Under the tail of a small two-wheeled toy robot, a roller carries the rear. It rolls as the robot drives forward. When the robot spins on the spot, the roller is dragged sideways, because its fork is fixed.

Its axis lies 3.6 mm above the table. A steel pin, 2 mm in diameter and 6 mm long with a knurled middle, runs with its ends free in the fork's cheeks. The cheeks stand 3.1 mm apart at the axis, and the fork's roof is 7.8 mm above the table.

As the robot drives by itself, the load is no more than its whole weight, 0.64 N. Surfaces are tables and hard floors, with some dust and hair. We need 200,000 a year.

Sliding sideways matters as much as rolling here, so the roller should be hard, smooth and round-edged; a rubber tread would hold the robot back in a spin. Plain ABS, injection moulded and parted round its middle, is enough at 0.64 N.

The radius is 3.6 mm, which puts the tail at its height and leaves 0.6 mm under the fork's roof. The disc is 2.2 mm wide. Its edges are rounded by 0.9 mm, so only a narrow band of 0.4 mm touches the table, and no sharp edge catches in a spin.

A hub 3.4 mm across stands 0.3 mm proud on each side. Only this small face can rub on a cheek, with about 0.3 mm of play in all. The bore is 1.99 mm and grips the pin's knurl, so pin and roller turn together. The gate is on the disc's side, and its stub is trimmed below the hub's face.

The part in build123d (millimetres):

```python
"""Roller. Its axis is z here and its middle the origin; in the robot the axis lies level, 3.6 above the table."""

from build123d import *

LEAD_IN = 0.3
ROLLER_R = 3.6
ROLLER_W = 2.8
ROLLER_PIN = 2
KNURLED = 0.01


def turned(points, plane=Plane.XY):
    """A profile of (r, z), revolved about the plane's z axis."""
    with BuildPart() as part:
        with BuildSketch(Plane.XZ):
            with BuildLine():
                Polyline(*points, close=True)
            make_face()
        revolve(axis=Axis.Z)
    return plane.location * part.part


def seat(d, z):
    """A bore along z, with a lead-in at each end."""
    r = d / 2
    return turned([(0, z[0]), (r + LEAD_IN, z[0]), (r, z[0] + LEAD_IN), (r, z[1] - LEAD_IN), (r + LEAD_IN, z[1]), (0, z[1])])


with BuildPart() as roller:
    Cylinder(ROLLER_R, ROLLER_W - 0.6)
    fillet(roller.edges().filter_by(GeomType.CIRCLE), 0.9)
    Cylinder(ROLLER_PIN / 2 + 0.7, ROLLER_W)
    add(seat(ROLLER_PIN - KNURLED, (-ROLLER_W / 2, ROLLER_W / 2)), mode=Mode.SUBTRACT)

result = roller.part
```
